This plate is the outer side of a car door latch and carries its load into the door. Datum: catch shaft's axis in the outer face, x down the door, y the way the striker enters, z outward.

- Door: three M6 x 1 countersunk screws in 90 degree dimples, 12 mm wide and 2 deep, at (-20, -11), (38, -14), (49.5, 5.5).
- Striker: 8 mm bar, entering from y = -21 up to 2 mm off in x, led in by the latch's body and latched at (13, 0). Stop it 3 mm later.
- Shafts: 6.5 mm tails at (0, 0) and (36, 1), shoulders at z = -3. Tie rivets: 3 mm tails at (-21, -1) and (27.5, -16). No head may stand proud.
- Motor: M4 threads at (100.4, -37.1, -29.9) and (113.1, -41.2, -33.2), axes along (-0.28, -0.95, 0.13).
- Crash, without parting: 5,460 N sideways at the catch shaft, or 11,000 N outward.
- Salt water. 200,000 a year.

The plate must be dished, bent and still hold a crash load, so it is 2 mm S355, press formed and zinc plated. The catch shaft bears on 6.5 x 2 mm: 5,460/13 = 420 MPa. It will yield there, and a pull test must show that it does not part.

Round seats, 12 mm wide and 1 mm deep, sink the shafts' heads, and 5 mm countersinks take the tie rivets. The door screws get dishes that match the panel's dimples. A 7.5 mm collar under each raises the thread's height from 2 to 4.2 mm.

The striker's slot is 12 mm wide and flares at the mouth. Its end at y = 7 meets the bar 3 mm past latch.

An arm bent down 25 degrees, with an ear folded square to it, reaches the motor's threads. The sheet is too thin for M4, so the ear has 5.4 mm holes for self-clinching nuts, their centres 7 mm or more from its edges.

The part in FreeCAD (millimetres):

```python
"""Face plate."""

import FreeCAD as App
import Part
from FreeCAD import Vector
from math import asin, cos, degrees, radians, sin, tan


def polar(r, angle, about=(0, 0)):
    return (about[0] + r * cos(radians(angle)), about[1] + r * sin(radians(angle)))


X, Y, Z = Vector(1, 0, 0), Vector(0, 1, 0), Vector(0, 0, 1)
XY, XZ, YZ = App.Rotation(), App.Rotation(X, 90), App.Rotation(Vector(1, 1, 1), 120)

T = 2
BEND_R = 3
CATCH_AT, PAWL_AT, TIES = (0, 0), (36, 1), [(-21, -1), (27.5, -16)]
SHAFT_TAIL = 6.5
TIE_TAIL = 3
TAIL_PLAY = 0.15
STRIKER_X = 13
SLOT_W = 12
SLOT_END = 7
SLOT_L, SLOT_R = STRIKER_X - SLOT_W / 2, STRIKER_X + SLOT_W / 2
MOUNTS, MOUNT_M, DISH_D, DISH_H = [(-20, -11), (38, -14), (49.5, 5.5)], 6, 12, 2
TIE_HEAD = 5
COLLAR_D = 7.5
COLLAR_H = 2.2
EDGE_Y, FRONT_Y, FRONT_X = -21, -23.5, 34.5
RIM_START, RIM = (39.5, 19.5), [(15, 24.5, 40), (-28.5, 24.5, 7), (-38.5, 5, 4), (-26, -16, 8), (-13, FRONT_Y, 8)]
PLATE = [(62.5, 16.5, 1), (58, 16.5, 1), (57, 13, 1), RIM_START, *RIM[:4], (-17.2, EDGE_Y, 4), (5.5, EDGE_Y, 1), (SLOT_L, -7, 20), (SLOT_L, SLOT_END, 4),
         (SLOT_R, SLOT_END, 4), (SLOT_R, -4, 20), (21.5, EDGE_Y, 1), (FRONT_X - 1, EDGE_Y, 0.5), (FRONT_X, -23, 1), (61.5, -23, 2), (64.5, -21.3, 2), (74, -21, 5), (93.7, -27.4),
         (93.7, -48), (122, -48), (122, -36), (107, -31.6), (97, -24), (97, -10), (76, 8), (72, -2.4, 2), (63.3, 5.2, 5)]  # the trim from above
SEAT_D, SEAT_H = 12, 1
BEAD_R, BEAD_W, BEAD_H, BLEND = 12.5, 4, 0.7, 1.2
RIBS, NICKS, NICK_D = [((-9, 18.5), (18, 18.5)), ((53.5, -18), (57.5, -18))], [(-29.5, 15), (-32.5, 9)], 3.5
ARM_X, ARM_SLOPE, ARM_R = 61, 25, 4
ARM = App.Placement(Vector(ARM_X, 0, -ARM_R - T), App.Rotation(Y, ARM_SLOPE)) * App.Placement(Vector(0, 0, ARM_R + T), XY)
EAR, EAR_LOBE = ((0.3, -17), -18, 90, [(30, 0), (30, -20), (55, -20), (55, 0)]), [(55, -20), (72, -20), (72, 6), (55, 6)]
LIP = ((23.4, -11.8), 141, 70, [(-26, 0), (-26, -15), (22, -15), (22, 0)])
ARM_SHEET = [(0, 20), (0, -26), *[polar(c[0], EAR[1], EAR[0]) for c in EAR[3][::3]], *[polar(c[0], LIP[1], LIP[0]) for c in LIP[3][::3]]]
PLATE_SIDE = [(-41, 1), (-41, -8), (73, -8), (79.5, -21, 7.5), (87.8, -15.7, 1.5), (91, -17.2, 0.8), (90.5, -25, 1.2), (93.7, -25), (93.7, -35.5, 4),
              (118.1, -42.2, 7), (122.2, -27.8, 7), (112.3, -24, 3), (108.7, -27.4, 0.8), (106.8, -21), (106.8, 1)]  # the trim from the side, x and z
HOOK_TRIM = [(-11, -26.5), (-17.6, -22, 0.8), (-16.8, -18.6, 0.8), (-26, -21), (-26, -40), (-11, -40)]  # the scrap at the lip's hook, y and z
NUTS = [(49.5, -6), (63, -3.6)]
NUT_D = 5.4


def outline(placement, corners):
    """A closed outline on a plane, ready to extrude; a corner's third number is its radius."""
    turns = []
    for before, corner, after in zip(corners[-1:] + corners[:-1], corners, corners[1:] + corners[:1]):
        at = Vector(corner[0], corner[1], 0)
        if len(corner) == 3:
            r = corner[2]
            back = (Vector(before[0], before[1], 0) - at).normalize()
            ahead = (Vector(after[0], after[1], 0) - at).normalize()
            half = back.getAngle(ahead) / 2
            middle = at + (back + ahead).normalize() * (r / sin(half) - r)
            turns.append([at + back * (r / tan(half)), middle, at + ahead * (r / tan(half))])
        else:
            turns.append([at])
    edges = []
    for turn, following in zip(turns, turns[1:] + turns[:1]):
        if len(turn) == 3:
            edges.append(Part.Arc(*turn).toShape())
        edges.append(Part.LineSegment(turn[-1], following[0]).toShape())
    face = Part.Face(Part.Wire(edges))
    face.Placement = placement
    return face


def sheet(placement, corners):
    """Sheet metal under an outline."""
    return outline(placement, corners).extrude(placement.Rotation.multVec(Vector(0, 0, -T)))


def box(x0, y0, x1, y1):
    return [(x0, y0), (x1, y0), (x1, y1), (x0, y1)]


def tab_face(tab):
    """Where the outer face of a tab lies; it is bent down from a sheet whose top is z = 0, to the right of its fold."""
    at, direction, angle, _ = tab
    fold = App.Placement(Vector(at[0], at[1], -T - BEND_R), App.Rotation(Z, direction))
    return fold * App.Placement(Vector(), App.Rotation(X, angle)) * App.Placement(Vector(0, 0, BEND_R + T), XY)


def bent_tab(tab):
    angle, corners = tab[2:]
    face = ARM * tab_face(tab)
    section = face * App.Placement(Vector(), XZ)
    bend = outline(section, box(corners[0][0], -T, corners[-1][0], 0)).revolve(
        section.multVec(Vector(0, -T - BEND_R, 0)), section.Rotation.multVec(Vector(-1, 0, 0)), angle
    )
    return bend.fuse(sheet(face, corners))


def bead_section(at, angle, width, half=False):
    """The section of a bead, or the half of it on the side that the angle points to."""
    side, down = Vector(*polar(1, angle)), Vector(0, 0, -BEAD_H)
    top, floor = side * (width / 2), side * (width / 2 - BEAD_H)
    if half:
        corners = [at, at + top, at + floor + down, at + down]
    else:
        corners = [at - top, at + top, at + floor + down, at - floor + down]
    return Part.Face(Part.makePolygon(corners + corners[:1]))


def bead_end(at, angle, width):
    """The round end of a bead, counterclockwise from the angle."""
    return bead_section(at, angle, width, half=True).revolve(at, Z, 180)


def dents(depth=0):
    """What the punch presses into the face plate; with depth T, the bulges on its underside."""
    wider = 2 * depth * tan(radians(22.5))
    width = BEAD_W + wider
    level = -depth

    start = Vector(*polar(BEAD_R, -82), level)
    top, turn_at, end = Vector(0, BEAD_R, level), Vector(15, BEAD_R, level), Vector(23, 9.5, level)
    step = end - turn_at
    turn_r = step.Length ** 2 / (-2 * step.y)
    turn = degrees(asin(step.x / turn_r))
    horseshoe = bead_section(top, 90, width).revolve(Vector(0, 0, level), Z, 360 - 82 - 90)
    horseshoe = horseshoe.multiFuse([
        bead_end(start, -82, width),
        bead_section(top, 90, width).extrude(turn_at - top),
        bead_section(turn_at, 90, width).revolve(turn_at - Vector(0, turn_r, 0), Vector(0, 0, -1), turn),
        bead_end(end, -90 - turn, width),
    ]).removeSplitter()

    ribs = []
    for a, b in RIBS:
        a, b = Vector(a[0], a[1], level), Vector(b[0], b[1], level)
        rib = bead_section(a, 90, width).extrude(b - a)
        ribs.append(rib.multiFuse([bead_end(a, 90, width), bead_end(b, -90, width)]).removeSplitter())

    rounds = [
        Part.makeCone((d + wider) / 2, (d + wider) / 2 - h, h, Vector(x, y, level), Vector(0, 0, -1))
        for points, d, h in ((NICKS, NICK_D, BEAD_H), ([CATCH_AT, PAWL_AT], SEAT_D, SEAT_H), (MOUNTS, DISH_D, DISH_H))
        for x, y in points
    ]
    return [horseshoe, *ribs, *rounds]


def collars():
    return [Part.makeCylinder(COLLAR_D / 2, COLLAR_H, Vector(x, y, -T - DISH_H - COLLAR_H)) for x, y in MOUNTS]


def dent_rims(body):
    face = max(body.Faces, key=lambda f: (round(f.CenterOfMass.z, 3), f.Area))
    outer = face.OuterWire
    return [edge for wire in face.Wires if not wire.isSame(outer) for edge in wire.Edges]


def drill(body, points, diameter):
    for x, y in points:
        body = body.cut(Part.makeCylinder(diameter / 2, 50, Vector(x, y, 0), Vector(0, 0, -1)))
    return body


# the sheet, with its arm bent down and the tabs on the arm
plate = Part.makeBox(ARM_X + 40, 52, T, Vector(-40, -26, -T))
arm_bend = outline(App.Placement(Vector(ARM_X, 0, 0), YZ), box(-26, -T, 26, 0)).revolve(
    Vector(ARM_X, 0, -ARM_R - T), Y, ARM_SLOPE
)
ear_plane = ARM * tab_face(EAR)
for piece in (arm_bend, sheet(ARM, ARM_SHEET), bent_tab(LIP), bent_tab(EAR), sheet(ear_plane, EAR_LOBE)):
    plate = plate.fuse(piece)
plate = plate.removeSplitter()

# the trims and the nut holes
plate = plate.common(outline(App.Placement(Vector(0, 0, 1), XY), PLATE).extrude(Vector(0, 0, -51)))
plate = plate.common(outline(App.Placement(Vector(0, 50, 0), XZ), PLATE_SIDE).extrude(Vector(0, -100, 0)))
plate = plate.cut(outline(App.Placement(Vector(ARM_X, 0, 0), YZ), HOOK_TRIM).extrude(Vector(110 - ARM_X, 0, 0)))
for x, y in NUTS:
    at, inward = ear_plane.multVec(Vector(x, y, 0)), ear_plane.Rotation.multVec(Vector(0, 0, -1))
    plate = plate.cut(Part.makeCylinder(NUT_D / 2, T, at, inward))
plate = plate.removeSplitter()

# the pressed dents
for bulge in [*dents(T), *collars()]:
    plate = plate.fuse(bulge)
for dent in dents():
    plate = plate.cut(dent)
plate = plate.makeFillet(BLEND, dent_rims(plate))

# the holes in the face
plate = drill(plate, [CATCH_AT, PAWL_AT], SHAFT_TAIL + TAIL_PLAY)
plate = drill(plate, MOUNTS, MOUNT_M)
plate = drill(plate, TIES, TIE_TAIL + TAIL_PLAY)
for x, y in TIES:
    plate = plate.cut(Part.makeCone(TIE_HEAD / 2, 0, TIE_HEAD / 2, Vector(x, y, 0), Vector(0, 0, -1)))

result = plate
Part.show(result)
```
